We need the gear that sits on a turntable's servo motor and drives its first wheel.

Datum is the shoulder on the motor shaft, 30 mm across. Above it the shaft is 22 mm in diameter and 43 mm long, with an M6 thread in its end. A 6 mm wide key stands from 6 to 38 mm, its top 13.5 mm from the axis. The wheel has 108 teeth of module 2.5, 170 mm from the shaft, between 26 and 44 mm. A disc 30 mm across and 5 mm thick, pulled by the M6 screw, must clamp the gear to the shoulder.

Motor and gear go in together through an 80 mm hole, and on removal nothing may reach above 52 mm. Torque is 9.6 N m rated and 23 N m peak, at up to 3,000 rpm, in grease. 300 a year.

At 170 mm from a 108-tooth wheel, module 2.5 leaves 28 teeth. Their 75 mm tip circle passes the 80 mm hole with 2.5 mm a side.

The teeth run from 24 to 49 mm and cover the wheel at both ends. Below them a 50 mm hub reaches down to the shoulder.

The top has a recess 32 mm wide and 5 mm deep, so the clamping disc lies flush and the end stays at 49 mm. The recess floor is at 44 mm, 1 mm beyond the shaft's end. The disc therefore pulls on the gear and not on the shaft.

The keyway goes right through, which allows broaching, and clears the key's top by 0.3 mm. At peak the key sees 23 / 0.011 = 2,090 N, about 32 MPa on its side.

42CrMo4 tempered to 30 HRC is turned and broached, then hobbed on the finished bore so that the teeth run true.

The model, in CadQuery:

```python
"""Input gear."""

import math
import cadquery as cq


def polar(radius, angle):
    return radius * math.cos(math.radians(angle)), radius * math.sin(math.radians(angle))


BACKLASH = 0.1
WHEEL_M = 2.5
PINION_TEETH = 28
PINION_L = 49
PINION_FROM = 24
PINION_HUB_D = 50
PINION_RECESS_D = 32
RETAINER_T = 5
LEAD = 1
SHAFT_D = 22
KEY_W = 6
KEYWAY_TO = 13.8


def gear(module, teeth, width):
    """Involute teeth of 20 degrees, the first on +x."""
    alpha, pitch = math.radians(20), module * teeth / 2
    base, tip, root = pitch * math.cos(alpha), pitch + module, pitch - 1.25 * module
    form = math.hypot(base, pitch * math.sin(alpha) - 1.1 * module / math.sin(alpha))
    step = 360 / teeth

    def flank(radius, middle, side):
        roll = math.acos(base / radius)
        half = (math.pi * module / 2 - BACKLASH) / (2 * pitch) + math.tan(alpha) - alpha - math.tan(roll) + roll
        return polar(radius, middle + side * math.degrees(half))

    wheel = cq.Workplane("XY").moveTo(*flank(form, 0, -1))
    for a in (step * k for k in range(teeth)):
        wheel = (
            wheel.threePointArc(flank(pitch, a, -1), flank(tip, a, -1))
            .threePointArc(polar(tip, a), flank(tip, a, 1))
            .threePointArc(flank(pitch, a, 1), flank(form, a, 1))
            .threePointArc(polar(root, a + step / 2), flank(form, a + step, -1))
        )
    return wheel.close().extrude(width)


pinion = (
    cq.Workplane("XY")
    .circle(PINION_HUB_D / 2)
    .extrude(PINION_FROM)
    .faces("<Z")
    .chamfer(LEAD)
    .union(gear(WHEEL_M, PINION_TEETH, PINION_L - PINION_FROM).translate((0, 0, PINION_FROM)))
)
pinion = (
    pinion.faces(">Z")
    .workplane(origin=(0, 0, PINION_L))
    .cboreHole(SHAFT_D, PINION_RECESS_D, RETAINER_T)
    .faces("<Z")
    .edges(cq.selectors.RadiusNthSelector(0))
    .chamfer(LEAD / 2)
)
keyway = cq.Workplane("XY").box(KEYWAY_TO, KEY_W, PINION_L, centered=(False, True, False))

result = pinion.cut(keyway)
```
